A small holder is needed for the start of the tube that leads welding wire off a spool.

- Datum: the spool's axis (x, z) and the front face of the upright steel guard plate behind it (y).
- The tube ends in a bulkhead coupling: M12 × 1 thread 12 mm long, body 16 mm across above, nut 17 mm across flats and 5 mm high below.
- The coupling's axis is upright at x −149, y 63.5, level with the middle of the spool's width. Its shoulder sits at z 88.
- The spool is 300 mm across and turns; nothing may touch it.
- The holder is joined to the guard for good.
- Pull along the coupling: up to 50 N.
- 100 a year.

The coupling stands 63.5 mm out from the guard, so the holder is a short level cantilever. It is a flat tab 36 mm wide and 81.5 mm long, welded to the guard by its square end, with one 12.5 mm hole for the M12 thread.

The root carries the most: 50 N × 63.5 mm over a section of 36 × 3 mm gives 59 MPa, which DC01 bears. In 2 mm sheet it would be 132 MPa, close to yield for this soft steel. The coupling's thread is 12 mm long, so 3 mm of sheet and a 5 mm nut fit on it.

The width leaves a seat all round the nut, yet the tab's inner edge stays 156 mm from the spool's axis, 6 mm clear of the rim. The two free corners are rounded to 8 mm, since hands reach past them to change spools. The tab is laser-cut and needs no bend.

The part in build123d (millimetres):

```python
"""Liner tab. x = 0 is the coupling's axis, y = 0 the guard's front face and z = 0 the tab's upper face, which the coupling's shoulder sits on: x -149 and z 88 from the spool's axis."""

import math
from collections import namedtuple
from types import SimpleNamespace as Size
from build123d import *

Z = Vector(0, 0, 1)
SPOOL = Size(x=-110, y=128, z=430, d=300, w=103, bore=50.5, hood=166, wing=(-206, 79), arc=(40, 130))  # 15 kg spool, EN ISO 544 S 300: 100 to 103 wide, bore 50.5 to 53
LINER_TAB = Size(x=-149, z=88, w=36, t=3)  # it holds the end of the wire's liner over the spool
SPOOL_POST = Size(t=8, r=12, w=70, x=15, y=116, foot=46, knee=365)
Seat = namedtuple("Seat", "name plane d depth rise cored lead", defaults=(0, 0, 0, 0))  # round face or bore: from rise above the plane to depth below
Flat = namedtuple("Flat", "name plane l w rise")  # faced rectangle
Keyseat = namedtuple("Keyseat", "name plane l w depth")  # slot with round ends along the plane's x
Holes = namedtuple("Holes", "name plane points d depth kind sunk", defaults=("drill", None))  # kind: drill, tap, ream, spot; sunk: counterbore (d, depth)


def rounded(points):
    """A polygon of (x, y) or (x, y, corner radius)."""
    spots, turns = [Vector(p[0], p[1]) for p in points], []
    for k, (spot, point) in enumerate(zip(spots, points)):
        r = point[2] if len(point) > 2 else 0
        back, on = (spots[k - 1] - spot).normalized(), (spots[(k + 1) % len(spots)] - spot).normalized()
        half = math.radians(back.get_angle(on)) / 2
        turns.append([spot + back * (r / math.tan(half)), spot + (back + on).normalized() * (r / math.sin(half) - r), spot + on * (r / math.tan(half))] if r else [spot])
    edges = []
    for turn, following in zip(turns, turns[1:] + turns[:1]):
        edges += [Edge.make_three_point_arc(*turn)] if len(turn) > 1 else []
        edges += [Edge.make_line(turn[-1], following[0])] if (turn[-1] - following[0]).length > 1e-6 else []
    sketch = Face(Wire(edges))
    return sketch if sketch.normal_at().Z > 0 else -sketch


def oblong(x0, x1, y0, y1, r=0):
    return rounded([(x0, y0, r), (x1, y0, r), (x1, y1, r), (x0, y1, r)])


def spun(profile, plane=Plane.XY):
    """A profile of (radius, height[, corner]) revolved about the plane's normal."""
    return Solid.revolve(Plane.XZ * rounded(profile), 360, Axis.Z).moved(plane.location)


def slab(x0, x1, y0, y1, z0, z1, r=0):
    return Solid.extrude(Pos(0, 0, z0) * oblong(x0, x1, y0, y1, r), Z * (z1 - z0))


def key(l, w, z0, z1):
    """A bar with round ends along x."""
    x, r = (l - w) / 2, w / 2
    ends = [Edge.make_three_point_arc((side * x, -side * r), (side * l / 2, 0), (side * x, side * r)) for side in (1, -1)]
    return Solid.extrude(Pos(0, 0, z0) * Face(Wire([ends[0], Edge.make_line((x, r), (-x, r)), ends[1], Edge.make_line((-x, -r), (x, -r))])), Z * (z1 - z0))


def machine(features):
    """Cuts seats, flats and holes into the piece that is being built."""
    bores = []
    for f in features:
        if isinstance(f, Flat):
            add(slab(-f.l / 2, f.l / 2, -f.w / 2, f.w / 2, 0, f.rise, 10 if min(f.l, f.w) > 72 else 5).moved(f.plane.location), mode=Mode.SUBTRACT)
        elif isinstance(f, Keyseat):
            add(key(f.l, f.w, -f.depth, 1).moved(f.plane.location), mode=Mode.SUBTRACT)
        elif isinstance(f, Seat):
            r = f.d / 2
            mouth = [(r, -f.lead), (r + f.lead, 0), (0, 0)] if f.lead else [(r, f.rise), (0, f.rise)]
            add(spun([(0, -f.depth), (r, -f.depth), *mouth], f.plane), mode=Mode.SUBTRACT)
        else:
            mouth = [(f.d / 2, -f.sunk[1]), (f.sunk[0] / 2, -f.sunk[1]), (f.sunk[0] / 2, 1)] if f.sunk else [(f.d / 2, 1)]
            bore = spun([(0, -f.depth), (f.d / 2, -f.depth), *mouth, (0, 1)])
            bores += [bore.moved(f.plane.location * Pos(x, y)) for x, y in f.points]
    if bores:
        add(bores, mode=Mode.SUBTRACT)


def plate(outline, t, features=()):
    """A plate whose upper face is z = 0."""
    with BuildPart() as piece:
        with BuildSketch():
            add(outline)
        extrude(amount=-t)
        machine(features)
    return piece.part


UPPER = Plane.XY
BULKHEADS = {  # fine thread and its length, bore, the body's diameter and length, the nut's width and height
    "Gas fitting": Size(m=16, pitch=1, l=18, bore=6, d=19, body=20, across=19, nut=5),
    "Current socket": Size(m=24, pitch=1.5, l=24, bore=0, d=30, body=70, across=30, nut=8),
    "Station socket": Size(m=20, pitch=1.5, l=18, bore=0, d=26, body=55, across=24, nut=5),
    "Liner coupling": Size(m=12, pitch=1, l=12, bore=2, d=16, body=30, across=17, nut=5)}


def bulkhead_hole(name, plane, spot, t):
    return Holes(name, plane, [spot], BULKHEADS[name].m + 0.5, t)


LINER_Y = SPOOL.y + SPOOL.w / 2 - SPOOL_POST.y  # from the guard to the spool's middle
LINER_TAB_CUTS = [bulkhead_hole("Liner coupling", UPPER, (0, LINER_Y), LINER_TAB.t)]

half = LINER_TAB.w / 2

result = plate(rounded([(-half, 0), (half, 0), (half, LINER_Y + half, 8), (-half, LINER_Y + half, 8)]), LINER_TAB.t, LINER_TAB_CUTS)
```
